Each pack of twelve round lithium-ion cells needs five of these conductors: 150,000 a year. One joins two parallel cells to the next two in series.

Taken from the middle of the four cells, in mm:

- Cell centres at (±11.4, ±11.4); cells 21.2 across.
- On one side of the middle both poles are positive: caps 10 across, 0.4 high, each with an insulating ring round it whose hole is 11.5. On the other side both are negative, flat can ends.
- Spot-welded to all four poles.
- A thin sensing lead is joined at the middle, and on some strips rises between the cells from there.
- Carries 6 A, 3 A from each cell, with negligible heating.
- The holder leaves a channel 33.8 wide and 2.4 deep. The next conductor, at another voltage, is centred 45.6 away along it; two of the five have on one side an end strip instead, 9 wide and centred 34.2 away.
- Dry, sealed case.

At 150,000 a year a flat piece that is pierced and blanked from strip costs one press stroke. Nickel silver resists corrosion, and its high resistance puts the welding heat where it is wanted.

It is 0.2 mm thick, thin enough to weld to a cell's can without overheating it. The outline is a plain square of 31.8 mm, which reaches 4.5 mm past each pole's centre and leaves room for the welds. It fits the 33.8 mm channel and keeps 13.8 mm from the next strip.

Current crosses from one pair to the other over 22.8 mm, through at least 28.8 × 0.2 mm. At 0.3 µΩm that is about 1.2 mΩ: 6 A lose 7 mV and 43 mW.

A 3 mm hole in the middle takes the sensing lead. The square is symmetrical, so it can't be laid the wrong way round.

The model, in OpenSCAD:

```openscad
// Link strip.

$fn = 96;

CELL_PITCH = 22.8;
STRIP = 0.2;
STRIP_HOLE = 3;

columns = 2;

eps = 0.01;

module oblong(width, length, r) {
    offset(r = r)
        square([width - 2 * r, length - 2 * r], center = true);
}

module strip_outline(columns) {
    oblong(CELL_PITCH * (columns - 1) + 9, CELL_PITCH + 9, 2);
}

module strip() {
    difference() {
        linear_extrude(height = STRIP)
            strip_outline(columns);
        // takes the lead to the protection board
        translate([0, 0, -eps])
            cylinder(h = STRIP + 2 * eps, d = STRIP_HOLE);
    }
}

strip();
```
